An underwater vehicle for 200 m (2.0 MPa) has a hull of plain tubes, 220 mm outside and 203.2 mm bore, and this part joins two of them 18 mm apart, seals both with 196.44 × 3.53 mm O-rings and keeps the walls from buckling; 200 are needed a year. Measured from its mid-plane and axis, it carries a 180 mm disc lying 5 mm off the mid-plane on four M4 screws at 84 mm radius (45 degrees to the vertical), a 10 kg battery on M6 fixings at (±71, 43) and (0, -83), and, from outside on the mid-plane, M5 screws at both sides and two M6 screws 15 degrees either side of the top, which share a 285 N lift. Equipment 150 mm across must pass through the middle, and a separating tool with 8 mm pins needs a hold at one joint, 11 degrees above each side.

The sea squeezes the joint with π × 110² × 2.0 = 76 kN, so the tubes butt on square shoulders, at about 17 MPa. Everything round is turned from 6061-T6, which keeps both spigots and their grooves true to each other.

- Each spigot is 18 mm long and 203.06 mm across. Its groove leaves a 2.8 mm gap, a 21% squeeze, and a tapered end leads it into the tube.
- A 10 mm web runs in to a 152 mm bore. It stiffens the ring, lets the 150 mm equipment through and takes the M4 and M6 threads right through.
- The web stands on the mid-plane, so the outside screws run into solid metal. The M6 threads are 17 mm deep and stay blind, with about 12 mm left to the bore and 2 mm to the web's faces, so no screw hole can leak.
- Two 8.2 mm pockets, 4 mm deep, take the tool's 8 mm pins. They are centred 3 mm off the mid-plane, which leaves 1.9 mm of metal to the nearer shoulder. An 8 mm pocket centred 3.2 mm from the shoulder would break into it: the end of the seated tube would cover 0.8 mm and leave 7.2 mm for an 8 mm pin.

CAD program (FreeCAD, mm):

```python
"""Stiffener ring."""

import math

import FreeCAD as App
import Part
from FreeCAD import Vector

COARSE = {2: 0.4, 2.5: 0.45, 3: 0.5, 4: 0.7, 5: 0.8, 6: 1, 8: 1.25, 10: 1.5}
DRILL_POINT = 0.3


def polar(radius, *angles):
    return [(radius * math.cos(math.radians(a)), radius * math.sin(math.radians(a))) for a in angles]


def pair(x, y):
    return [(x, y), (-x, y)]


def profile(*corners):
    """A turned section as (r, z); a third number chamfers that corner."""
    out = []
    for k, corner in enumerate(corners):
        here = Vector(corner[0], 0, corner[1])
        if len(corner) == 2:
            out.append(here)
            continue
        for other in (corners[k - 1], corners[(k + 1) % len(corners)]):
            way = (Vector(other[0], 0, other[1]) - here).normalize()
            out.append(here + way * corner[2])
    return out


def turn(section):
    face = Part.Face(Part.makePolygon([*section, section[0]]))
    return face.revolve(Vector(0, 0, 0), Vector(0, 0, 1), 360)


def radial(cutter, radius, z, *angles):
    """Copies of a cutter at this radius, with its Z pointing outward."""
    return [cutter.transformed(App.Placement(Vector(x * radius, y * radius, z),
                                             App.Rotation(Vector(0, 0, 1), Vector(x, y, 0))).toMatrix())
            for x, y in polar(1, *angles)]


def drilled(d, depth):
    """A blind hole down from the origin, with its drill point."""
    return turn(profile((0, 0), (d / 2, 0), (d / 2, -depth), (0, -depth - DRILL_POINT * d)))


def tapped(d, depth):
    """A blind thread down from the origin, with the drilled hole under it."""
    core_d, core_depth = d - COARSE[d], depth + 3 * COARSE[d]
    return turn(profile((0, 0), (d / 2, 0), (d / 2, -depth), (core_d / 2, -depth), (core_d / 2, -core_depth),
                        (0, -core_depth - DRILL_POINT * core_d)))


def tapped_through(d, points, mouth, end):
    return [Part.makeCylinder(d / 2, mouth - end, Vector(x, y, end)) for x, y in points]


HULL_R, BORE_R = 110, 101.6
BAND = 18
SPIGOT, SPIGOT_R, SPIGOT_BORE_R = 18, BORE_R - 0.07, 95
GLAND_R, GLAND_AT, GLAND_W = 98.8, 6, 4.8  # groove for an AS568-265 O-ring


def spigot(z, way):
    """From a shoulder outward: land, O-ring groove, land and lead-in."""
    steps = [(SPIGOT_R, 0), (SPIGOT_R, GLAND_AT), (GLAND_R, GLAND_AT), (GLAND_R, GLAND_AT + GLAND_W),
             (SPIGOT_R, GLAND_AT + GLAND_W), (SPIGOT_R, SPIGOT - 2), (SPIGOT_R - 1, SPIGOT)]
    return [(r, z + way * along) for r, along in steps]


NOTCH, NOTCH_AT, NOTCH_DEPTH = 8.2, 6, 4  # for the hull separator's 8 mm pins, clear of the seated tube
RING_WEB_R = 76
RING_WEB = 10
RING_END = BAND / 2 + SPIGOT
RING_SECTION = profile(
    (SPIGOT_BORE_R, -RING_END, 1), *spigot(-BAND / 2, -1)[::-1], (HULL_R, -BAND / 2, 0.5), (HULL_R, BAND / 2, 0.5), *spigot(BAND / 2, 1),
    (SPIGOT_BORE_R, RING_END, 1), (SPIGOT_BORE_R, RING_WEB / 2), (RING_WEB_R, RING_WEB / 2, 0.5), (RING_WEB_R, -RING_WEB / 2, 0.5),
    (SPIGOT_BORE_R, -RING_WEB / 2))
GUARD_SCREWS, PACK_EARS, PACK_HEEL, BAIL_SCREW_ANGLE = polar(84, 45, 135, 225, 315), pair(71, 43), (0, -83), 15
RING_GUARD_TAPS = tapped_through(4, GUARD_SCREWS, RING_WEB / 2, -RING_WEB / 2)
RING_PACK_TAPS = tapped_through(6, [*PACK_EARS, PACK_HEEL], RING_WEB / 2, -RING_WEB / 2)
RING_RAIL_TAPS = radial(tapped(5, 10), HULL_R, 0, 0, 180)
RING_BAIL_TAPS = radial(tapped(6, 17), HULL_R, 0, 90 - BAIL_SCREW_ANGLE, 90 + BAIL_SCREW_ANGLE)
RING_NOTCHES = radial(drilled(NOTCH, NOTCH_DEPTH), HULL_R, BAND / 2 - NOTCH_AT, 11, 169)

result = turn(RING_SECTION).cut([*RING_GUARD_TAPS, *RING_PACK_TAPS, *RING_RAIL_TAPS, *RING_BAIL_TAPS, *RING_NOTCHES])
Part.show(result)
```
